Background: a coloured panel fills the field below the right headlamp on a tractor's nose. It is decoration only, bonded to a curved black shield.

Requirements, seen in front view with x from the centreline (right is negative) and z from the floor:
- Its back follows the shield's face, with 0.1 mm for adhesive.
- Keep clear of the lamp's lower edge through (-123, 1186), (-170, 1184) and (-218, 1207).
- Keep clear of the centre trim, whose edge runs from (-96, 1130) to (-78, 975), and of the radar's frame, which ends at x = -75.
- Stay inside the nose opening: (-287, 1246), (-261, 1054), (-247, 882), (-149, 799).
- The face must stay at least 10 mm below the outer skin, which lies 16.6 mm in front of the shield.
- Mud, sun and pressure washing.
- Ten a year.

With ten a year and no load, a forming tool for this hand alone isn't worth making. I print it in PA12 powder, which gives the shield's curve directly, and paint it.

A wall of 3 mm is enough, since the adhesive supports the whole back. The face then lies 13.5 mm below the skin, inside the limit.

The outline is a four-sided field with corners at (-119, 1138), (-236, 1166), (-217, 892) and (-111, 816), rounded at 8 mm. That leaves a dark border of shield on every side: more than 20 mm to the trim, and 36 mm to the radar's frame at the lowest corner.

The piece is long and leans outward. It is printed upright, turned by 10°, which brings its height in the printer from about 340 to 316 mm. It has no pins or clips, because the bond alone places and holds it.

The part in CadQuery (millimetres):

```python
"""Right front insert, drawn nearly upside down: its top points to -y.

Seen from the front, x and y here are the brief's x and z turned 170 degrees anticlockwise about the centreline at the floor; z points forward, out of the nose.
"""

import functools
import math
import cadquery as cq

NET = [
    [(0, -1740, 1712), (0, -1890, 1680), (0, -2020, 1636), (0, -2062, 1560), (0, -2070, 1530), (0, -2071, 1490), (0, -2071, 1440), (0, -2070, 1380), (0, -2067, 1320), (0, -2062, 1240), (0, -2052, 1100), (0, -2042, 850), (0, -2054, 560)],
    [(0, -1720, 1717), (90, -1865, 1683), (160, -2002, 1635), (180, -2045, 1560), (182, -2052, 1530), (182, -2053, 1490), (182, -2053, 1440), (180, -2052, 1380), (175, -2050, 1320), (168, -2046, 1240), (160, -2040, 1100), (165, -2038, 850), (170, -2052, 560)],
    [(0, -1675, 1726), (165, -1790, 1690), (295, -1905, 1636), (325, -1935, 1558), (330, -1940, 1528), (331, -1940, 1490), (330, -1940, 1440), (326, -1940, 1380), (316, -1942, 1320), (304, -1946, 1240), (290, -1955, 1100), (290, -1965, 850), (285, -1975, 560)],
    [(0, -1600, 1740), (205, -1675, 1710), (355, -1730, 1655), (385, -1745, 1564), (391, -1748, 1522), (391, -1750, 1486), (389, -1752, 1430), (380, -1756, 1365), (362, -1764, 1310), (346, -1776, 1235), (336, -1795, 1110), (332, -1815, 860), (322, -1825, 560)],
    [(0, -1480, 1758), (225, -1520, 1737), (382, -1545, 1680), (415, -1560, 1578), (423, -1560, 1528), (402, -1560, 1510), (424, -1560, 1435), (420, -1560, 1385), (398, -1560, 1355), (348, -1560, 1275), (345, -1560, 1180), (335, -1560, 900), (320, -1560, 560)],
    [(0, -1300, 1772), (240, -1315, 1755), (400, -1325, 1695), (435, -1330, 1592), (444, -1330, 1550), (416, -1330, 1533), (449, -1330, 1487), (451, -1330, 1448), (426, -1330, 1422), (330, -1330, 1337), (338, -1330, 1260), (322, -1330, 920), (312, -1330, 560)],
    [(0, -1050, 1780), (245, -1050, 1762), (405, -1050, 1700), (440, -1050, 1597), (448, -1050, 1557), (444, -1050, 1535), (456, -1050, 1497), (457, -1050, 1462), (431, -1050, 1435), (330, -1050, 1347), (338, -1050, 1270), (322, -1050, 920), (312, -1050, 560)],
    [(0, -780, 1754), (245, -780, 1736), (405, -780, 1675), (440, -780, 1570), (449, -780, 1535), (455, -780, 1505), (461, -780, 1470), (462, -780, 1435), (436, -790, 1405), (332, -810, 1312), (336, -820, 1230), (322, -820, 910), (312, -820, 560)],
    [(0, -545, 1717), (240, -545, 1699), (395, -545, 1644), (440, -545, 1545), (455, -545, 1505), (466, -550, 1465), (474, -560, 1410), (476, -570, 1355), (452, -580, 1315), (350, -600, 1215), (338, -610, 1125), (324, -620, 900), (314, -620, 560)],
    [(0, -380, 1688), (230, -380, 1671), (380, -380, 1620), (435, -380, 1515), (462, -380, 1465), (488, -388, 1422), (508, -405, 1350), (514, -430, 1245), (496, -432, 1190), (440, -425, 1120), (420, -405, 1030), (410, -390, 850), (410, -390, 520)],
    [(0, -220, 1662), (220, -220, 1648), (360, -220, 1600), (430, -220, 1480), (490, -225, 1425), (570, -240, 1408), (650, -270, 1355), (690, -290, 1235), (700, -290, 1145), (705, -280, 1055), (705, -262, 950), (700, -250, 780), (690, -250, 520)],
    [(0, -70, 1650), (210, -70, 1638), (350, -70, 1590), (430, -70, 1465), (510, -70, 1415), (640, -80, 1416), (750, -110, 1365), (820, -130, 1240), (840, -135, 1140), (848, -135, 1050), (845, -135, 950), (830, -135, 780), (800, -135, 520)],
    [(0, 130, 1668), (220, 130, 1655), (370, 130, 1605), (450, 130, 1480), (530, 130, 1422), (660, 130, 1420), (780, 120, 1372), (850, 100, 1260), (872, 90, 1160), (880, 80, 1060), (878, 70, 950), (864, 60, 780), (835, 50, 520)],
    [(0, 400, 1712), (250, 400, 1697), (420, 400, 1645), (510, 400, 1535), (590, 400, 1480), (700, 400, 1462), (810, 400, 1410), (878, 395, 1310), (905, 380, 1200), (916, 360, 1080), (916, 340, 950), (906, 310, 780), (880, 280, 520)],
    [(0, 680, 1752), (280, 680, 1736), (460, 680, 1680), (555, 680, 1580), (640, 680, 1545), (740, 680, 1528), (845, 680, 1478), (908, 680, 1385), (938, 680, 1280), (946, 670, 1150), (946, 660, 1000), (940, 640, 800), (925, 620, 520)],
    [(0, 960, 1726), (290, 960, 1714), (470, 960, 1672), (565, 960, 1595), (650, 960, 1580), (750, 960, 1568), (852, 960, 1520), (912, 960, 1430), (940, 960, 1330), (948, 960, 1200), (948, 960, 1030), (945, 960, 820), (935, 960, 520)],
    [(0, 1220, 1697), (290, 1215, 1688), (470, 1205, 1655), (565, 1200, 1590), (650, 1200, 1575), (750, 1200, 1562), (847, 1200, 1514), (907, 1200, 1422), (934, 1200, 1320), (942, 1200, 1190), (944, 1200, 1020), (942, 1200, 820), (935, 1200, 520)],
    [(0, 1400, 1682), (290, 1375, 1670), (470, 1340, 1630), (565, 1350, 1540), (650, 1360, 1512), (750, 1360, 1498), (840, 1360, 1455), (898, 1360, 1378), (923, 1360, 1285), (932, 1360, 1160), (935, 1360, 1000), (935, 1360, 810), (930, 1360, 520)],
    [(0, 1440, 1560), (290, 1435, 1550), (470, 1440, 1515), (565, 1480, 1445), (650, 1495, 1420), (745, 1495, 1405), (830, 1495, 1370), (885, 1495, 1310), (908, 1495, 1225), (918, 1495, 1110), (922, 1495, 970), (922, 1495, 800), (920, 1495, 520)],
    [(0, 1710, 1340), (290, 1710, 1328), (470, 1710, 1300), (565, 1710, 1270), (650, 1710, 1258), (735, 1708, 1246), (810, 1700, 1222), (858, 1690, 1175), (882, 1680, 1105), (894, 1680, 1020), (900, 1680, 920), (902, 1680, 780), (902, 1680, 520)],
]
WALL = 3.5
BOND = 0.1
BEVEL = 13
SHIELD_DEPTH = BEVEL + WALL + BOND
FRONT_INSERT = [(119, 1138), (236, 1166), (217, 892), (111, 816)]


def net_point(i, j):
    """The net runs on as its mirror image across the centre plane, and straight past tail and skirt."""
    if i < 0 or j < 0:
        x, y, z = net_point(abs(i), abs(j))
        return x if i < 0 and j < 0 else -x, y, z
    if i >= len(NET):
        return tuple(2 * a - b for a, b in zip(net_point(i - 1, j), net_point(i - 2, j)))
    if j >= len(NET[0]):
        return tuple(2 * a - b for a, b in zip(net_point(i, j - 1), net_point(i, j - 2)))
    return NET[i][j]


@functools.cache
def net_cell(i, j):
    return list(zip(*(net_point(i + a, j + b) for a in range(-1, 3) for b in range(-1, 3))))


def skin(u, v):
    """The cubic B-spline surface over the net: u counts the ribs, v the points down a rib."""
    blend = lambda t: ((1 - t) ** 3, 3 * t ** 3 - 6 * t * t + 4, 3 * (t + t * t - t ** 3) + 1, t ** 3)
    i, j = math.floor(u), math.floor(v)
    weights = [a * b / 36 for a in blend(u - i) for b in blend(v - j)]
    return cq.Vector(*(sum(w * p for w, p in zip(weights, axis)) for axis in net_cell(i, j)))


def under(u, v, depth, h=1e-4):
    """The point that lies depth below the surface."""
    at = skin(u, v)
    inward = (skin(u + h, v) - at).cross(skin(u, v + h) - at).normalized()
    return at + inward * depth


def spread(first, last, count):
    return [first + (last - first) * k / count for k in range(count + 1)]


def sheet(frame, us, vs, depth=0, thick=WALL):
    """A wall of even thickness under the surface, lofted rib by rib, in the frame of its panel."""
    parameters = list(range(len(vs)))
    ribs = []
    for u in us:
        outer, inner = ([frame.toLocalCoords(under(u, v, d)) for v in vs] for d in (depth, depth + thick))
        ribs.append(cq.Wire.assembleEdges([
            cq.Edge.makeSpline(outer, parameters=parameters),
            cq.Edge.makeLine(outer[-1], inner[-1]),
            cq.Edge.makeSpline(inner[::-1], parameters=parameters),
            cq.Edge.makeLine(inner[0], outer[0]),
        ]))
    return cq.Solid.makeLoft(ribs)


FRONT = cq.Plane(origin=(0, -2070, 0), xDir=(1, 0, 0), normal=(0, -1, 0))
SLANT = 10  # the front inserts lie aslant in the printer
SLANTED = FRONT.rotated((0, 0, SLANT))

blank = sheet(SLANTED, spread(0.4, 1.95, 28), spread(9.2, 11.3, 28), SHIELD_DEPTH - BOND - 3, 3)

edge = (
    cq.Workplane("XY")
    .polyline(FRONT_INSERT)
    .close()
    .extrude(-900)
    .edges("|Z")
    .fillet(8)
    .rotate((0, 0, 0), (0, 0, 1), -SLANT)
)

# A formed blank, trimmed along its draw
piece = cq.Workplane(obj=blank).intersect(edge)

result = piece.mirror("XZ")
```
